This is the lower half of a case for a small 5 V converter in a drone's nose, 2,000 a year. The datum is the middle of the seam with the upper half, x forward, y left, in mm. The board, 11.2 wide and 0.8 thick, stands upright across the case, its lower edge 9.5 below the seam; it runs warm and has an indicator lamp at the front. A supply socket on its back, 4.25 wide about y = 0.75, reaches to x = -8.6 and to 8.1 below the seam, and its plug is pushed in from behind. Adhesive in the upper half fixes the board. Behind, at x = -7.25, is a mounting plate 1.5 thick with an opening 7.6 wide about y = 0.8, reaching 9.7 below the seam, for the leads. Foam tape 0.5 thick sticks the case to it. A 5 mm metal pillar stands at (-1.3, 8) and must not touch the board. Another stands at (-1.3, -13), and a screw head on 5 mm washers stands out of the plate to x = -4.95, at y = -12.8 and 4.7 below the seam. Propeller tips pass at y = 11.8. The drone's floor lies 16 below the seam. Use is in dry weather, and the halves are cemented.

Two thousand a year justify a mould in ABS, which also takes solvent cement, provided the mould opens straight. So every side opening is a notch that runs up to the seam: six vents 1.2 mm wide, the lamp window and the passage for the socket and the leads. The front and the collar's end lean 3 degrees, because the core shuts on the cavity there; other walls have 1 degree of draft.

The case is 19.6 mm wide, which leaves 2 mm to the propeller tips on the left and 0.7 mm to the pillar on the right, and 11 mm deep, well above the floor. The left pillar passes outside, in a recess 5.6 mm wide with a 1.2 mm wall between it and the board.

A collar 7.4 mm wide enters the plate's opening, locates the case and lines most of the edge for the leads: 1.3 mm of the plate's 1.5 mm at the seam, and 0.8 mm at the collar's lower end. Its 1.1 mm wall does not keep a sharply bent lead off the rest: the socket fills the passage almost to the plate's back, so the supply leads start there, at the plug, and must run straight back before they turn. The passage inside it, 5.2 mm wide at the seam and 8.5 mm deep, clears the socket by about 0.3 mm. Walls are 1.5 mm, and 2 mm at the ends and the front, though the front's lean thins it to about 1.7 mm at the floor. Behind the left pillar the case is a solid finger, 2.65 mm thick at the seam; it may sink a little in the mould, which the foam tape takes up. Two small saddles on the floor back the board's lower edge, and a 1 mm tongue along the end walls locates the upper half.

The part in build123d (millimetres):

```python
"""Case base."""

from math import copysign, cos, radians, sin, tan
from build123d import *

ARM_T = 4
CLAMP_T = 2
WEB_T = 1.5
PAD_T = 8
ARM_Z = PAD_T
MAIN_Z = ARM_Z + ARM_T
BAY_Z = MAIN_Z + CLAMP_T
PLAY = 0.2
NOSE_X = 78.7
NOSE_Y = 10.5
PILLAR_D = 5
CAMERA_PLATE_X = 72
CASE_D = 13.5
CASE_W = 19.6
BASE_H = 11
CASE_CORNER = 2.2
CASE_EDGE = 1.2
WALL = 1.5
DRAFT = 1
SHUT_OFF = 3  # the lean of the vented front and of the collar's end, where the mould's core shuts on its cavity
CASE_Y, SEAM_H = 2.5, 16
TAPE_T = 0.5
CASE_AT = Vector(CAMERA_PLATE_X + WEB_T / 2 + TAPE_T + CASE_D / 2, CASE_Y, BAY_Z + SEAM_H)
FORK_X, FORK_Y, FORK_W = NOSE_X - CASE_AT.X, NOSE_Y - CASE_Y, PILLAR_D + 3 * PLAY  # the left nose standoff passes outside, in this walled recess
FORK_WALL, FORK_CORNER, THICK_WALL, ROOM_CORNER, INSIDE_R = 1.2, 1.2, 2, 0.7, 0.4  # the front and the ends have the thick wall
ROOM_BACK, ROOM_FRONT, ROOM_END = WALL - CASE_D / 2, CASE_D / 2 - THICK_WALL, CASE_W / 2 - THICK_WALL
ROOM_STEP_X, ROOM_STEP_Y = FORK_X + FORK_W / 2 + FORK_WALL, FORK_Y - FORK_W / 2 - FORK_WALL
ROOM = [(ROOM_BACK, -ROOM_END, ROOM_CORNER), (ROOM_FRONT, -ROOM_END, ROOM_CORNER), (ROOM_FRONT, ROOM_END, ROOM_CORNER),
        (ROOM_STEP_X, ROOM_END, ROOM_CORNER), (ROOM_STEP_X, ROOM_STEP_Y, FORK_CORNER + FORK_WALL), (ROOM_BACK, ROOM_STEP_Y, ROOM_CORNER)]
VENT_Y = 1.4
VENT_COUNT = 6
VENT_PITCH = 2.25
VENT_W = 1.2
BASE_VENT_H = 7
LAMP_Y, LAMP_Z, LAMP_WINDOW_W = -6.4, -2.2, 1.2
COLLAR_Y = 0.8
COLLAR_W = 7.4
BASE_COLLAR_H = 9.6
COLLAR_L = 1.8
COLLAR_WALL = 1.1
COLLAR_END = -CASE_D / 2 - COLLAR_L
RIB_T, SADDLE_PITCH, SADDLE_W, SADDLE_H = 1, 5.5, 2.5, 1.5  # saddles that back the board's edges
TONGUE_T, TONGUE_L, TONGUE_H = 1, 8.4, 1  # the stepped joint that locates the lid and is cemented
BOARD_T = 0.8
BOARD_BACK, BOARD_Y = ROOM_BACK + ROOM_CORNER, (ROOM_STEP_Y - ROOM_END) / 2


def outline(corners):
    """A flat shape from its corners (x, y, radius)."""
    with BuildSketch() as shape:
        Polygon(*[corner[:2] for corner in corners], align=None)
        for x, y, radius in corners:
            if radius:
                fillet(shape.vertices().sort_by_distance((x, y, 0))[0], radius)
    return shape.sketch


def notch(width, depth, corner, x, y):
    """A drafted, round-cornered shape that is open to the seam, drawn across the case at x and centred on y."""
    end = width / 2 - abs(depth) * tan(radians(DRAFT))
    return Plane.YZ.offset(x) * outline([(y + width / 2, 0, 0), (y + end, depth, corner), (y - end, depth, corner), (y - width / 2, 0, 0)])


def collar_opening(collar_h):
    return notch(COLLAR_W - 2 * COLLAR_WALL, collar_h - copysign(COLLAR_WALL, collar_h), 0.3, COLLAR_END, COLLAR_Y)


def shut_off(x, height):
    """A plane that crosses the seam at x, faces the case's middle and leans in toward the half's end."""
    lean = radians(SHUT_OFF)
    return Plane((x, 0, 0), z_dir=(-copysign(cos(lean), x), 0, -copysign(sin(lean), height)))


def case_outside(height, collar_h):
    """The outer shape of one half of the power module's case, from the seam at z = 0 to z = height."""
    with BuildPart() as half:
        with BuildSketch():
            Rectangle(CASE_D, CASE_W)
        extrude(amount=height, taper=DRAFT)
        split(bisect_by=shut_off(CASE_D / 2, height))
        fillet(half.edges().group_by(Axis.Z)[1], CASE_CORNER)
        fillet(half.edges().filter_by_position(Axis.Z, height, height), CASE_EDGE)
        extrude(notch(COLLAR_W, collar_h, COLLAR_WALL + PLAY, COLLAR_END, COLLAR_Y), COLLAR_L + WALL, dir=(1, 0, 0))
        split(bisect_by=shut_off(COLLAR_END, height))
        with BuildSketch():
            with Locations((FORK_X, FORK_Y + FORK_W / 2)):
                RectangleRounded(FORK_W, 2 * FORK_W, FORK_CORNER)
        extrude(amount=height, taper=-DRAFT, mode=Mode.SUBTRACT)
    return half.part


def case_half(height, collar_h, vent_h):
    """The shell, whose wall runs round the standoff's recess, with its vents, the opening in its collar and two saddles for the board."""
    floor = height - copysign(WALL, height)
    with BuildPart() as half:
        add(case_outside(height, collar_h))
        room = extrude(outline(ROOM), floor, taper=DRAFT, mode=Mode.PRIVATE)
        add(room.solid().fillet(INSIDE_R, room.edges().filter_by_position(Axis.Z, floor, floor)), mode=Mode.SUBTRACT)
        extrude(collar_opening(collar_h), COLLAR_L + 2 * WALL, dir=(1, 0, 0), mode=Mode.SUBTRACT)
        for k in range(VENT_COUNT):
            vent = notch(VENT_W, vent_h, 0.3, CASE_D / 2, VENT_Y + (k - (VENT_COUNT - 1) / 2) * VENT_PITCH)
            extrude(vent, THICK_WALL + ROOM_CORNER, dir=(-1, 0, 0), mode=Mode.SUBTRACT)
        with BuildSketch(Plane.XY.offset(floor)):
            with Locations((BOARD_BACK + BOARD_T + RIB_T / 2, BOARD_Y)), GridLocations(0, SADDLE_PITCH, 1, 2):
                Rectangle(RIB_T, SADDLE_W)
        extrude(amount=-copysign(SADDLE_H, height), taper=2 * DRAFT)
    return half.part


def tongue():
    """The inner half of the seam along both end walls; on the left it stops at the recess's wall."""
    with BuildSketch() as strip:
        with GridLocations(0, 2 * ROOM_END + TONGUE_T, 1, 2):
            Rectangle(TONGUE_L, TONGUE_T)
        with Locations((ROOM_STEP_X, 0)):
            Rectangle(CASE_D, CASE_W, align=(Align.MAX, Align.MIN), mode=Mode.SUBTRACT)
    return strip.sketch


with BuildPart() as base:
    add(case_half(-BASE_H, -BASE_COLLAR_H, -BASE_VENT_H))
    lamp_window = notch(LAMP_WINDOW_W, LAMP_Z - LAMP_WINDOW_W / 2, 0.5, CASE_D / 2, LAMP_Y)
    extrude(lamp_window, THICK_WALL + ROOM_CORNER, dir=(-1, 0, 0), mode=Mode.SUBTRACT)
    extrude(tongue(), TONGUE_H, dir=(0, 0, 1))

result = base.part
```
